Design the wheel of the second compound gear in a helicopter servo. It runs at up to 1,350 rpm and carries 0.135 N m at stall. Heights are from the top of the fixed boss that the gear rests on.

The driver is a steel pinion 9.0 mm away: 11 teeth, module 0.3, 20 degrees, profile shift +0.4, toothed from -3.85 to -2.15 mm. The wheel has to bring its torque up to its own pinion, whose 13 teeth (module 0.3, shift +0.4) are turned down to 4.2 mm stubs between 0.05 and 2.1 mm.

In between stands fixed plastic: the 4.9 mm boss, and below -2.3 mm a hood 7 mm across. On the driver's axis, another wheel lies below -3.85 mm, and a pinion 6.4 mm across begins at -1.75 mm. A third wheel passes over everything at 2.75 mm.

Greased; 20,000 pieces a year.

The teeth are needed low and the pinion sits high, with a fixed hood between them. A flat wheel can't join the two, so this one is a bell.

Its 49 teeth, 1.25 mm wide, stand at the lower rim, 15.06 mm across. They pass between the wheel below and the pinion above, with about 0.4 mm to each. Above them the bell narrows to 9.6 mm, which leaves 1.0 mm to that pinion. The 7.6 mm bore clears the hood by 0.3 mm a side and leaves a 1 mm wall.

The bore ends under a 1.85 mm web. A toothed hole is broached through this, 0.05 mm tight over the stubs' tips, and the stub teeth take the torque.

The tooth force is 0.135 N m / 7.35 mm = 18 N, or 49 MPa over width and module before the form factor. Brass bears that, runs well on steel, and turns and hobs cleanly from bar.

The model, in CadQuery:

```python
"""Second wheel. A bell that reaches down round the hood. Its lower rim is at z = 0, which is 3.45 mm below the top of the boss."""

from math import acos, cos, pi, radians, sin, tan
import cadquery as cq


class Teeth:
    def __init__(self, module, count, shift, backlash):
        self.module = module
        self.count = count
        self.shift = shift
        self.backlash = backlash  # comes off each tooth

    @property
    def tip_d(self):
        return self.module * (self.count + 2 + 2 * self.shift)

    @property
    def root_d(self):
        return self.module * (self.count - 2.5 + 2 * self.shift)


WHEEL_2 = Teeth(0.3, 49, -0.4, 0.03)
PINION_2 = Teeth(0.3, 13, 0.4, 0.022)
PRESSURE_ANGLE = 20
STUB_2_D = 4.2
PRESS = 0.05
ROOT_PLAY = 0.04  # over the roots of the stubs
WHEEL_2_T = 1.25
BELL_D, BELL_H, BELL_BORE, BELL_DEPTH, BELL_CHAMFER = 9.6, 5.55, 7.6, 3.7, 0.3


def tooth_outline(teeth, tip_d=None, root_d=None):
    """Involute teeth, radial under the base circle; the first one lies on +X."""
    m, angle = teeth.module, radians(PRESSURE_ANGLE)
    tip, root = (tip_d or teeth.tip_d) / 2, (root_d or teeth.root_d) / 2
    base = m * teeth.count / 2 * cos(angle)
    thickness = m * (pi / 2 + 2 * teeth.shift * tan(angle)) - teeth.backlash
    foot = base if base > root + m / 10 else root
    knee = foot + (tip - foot) / 3
    spans = [(foot, knee), (knee, tip)] if teeth.count < 17 else [(foot, tip)]

    def flank(r, middle, side):
        pressure = acos(min(base / r, 1))
        turn = middle + side * (thickness / (m * teeth.count) + tan(angle) - angle - tan(pressure) + pressure)
        return r * cos(turn), r * sin(turn)

    pitch = 2 * pi / teeth.count
    outline = cq.Workplane("XY").moveTo(*flank(root, 0, -1))
    for k in range(teeth.count):
        a = k * pitch
        if foot > root:
            outline = outline.lineTo(*flank(foot, a, -1))
        for low, high in spans:
            outline = outline.threePointArc(flank((low + high) / 2, a, -1), flank(high, a, -1))
        outline = outline.threePointArc(flank(tip, a, 0), flank(tip, a, 1))
        for low, high in reversed(spans):
            outline = outline.threePointArc(flank((low + high) / 2, a, 1), flank(low, a, 1))
        if foot > root:
            outline = outline.lineTo(*flank(root, a, 1))
        outline = outline.threePointArc(flank(root, a + pitch / 2, 0), flank(root, a + pitch, -1))
    return outline.close()


def stub_hole(pinion, stub_d, press=PRESS):
    """A wheel's toothed hole: tight on the tips of the pinion's stub teeth, and close on their flanks."""
    teeth = Teeth(pinion.module, pinion.count, pinion.shift, pinion.backlash - 0.01)
    return tooth_outline(teeth, stub_d - press, pinion.root_d + ROOT_PLAY)


bell = (
    cq.Workplane("XY")
    .circle(BELL_D / 2)
    .extrude(BELL_H)
    .faces(">Z")
    .edges()
    .chamfer(BELL_CHAMFER)
)

result = (
    tooth_outline(WHEEL_2)
    .extrude(WHEEL_2_T)
    .union(bell)
    .cut(cq.Workplane("XY").circle(BELL_BORE / 2).extrude(BELL_DEPTH))
    .cut(stub_hole(PINION_2, STUB_2_D).extrude(BELL_H))
)
```
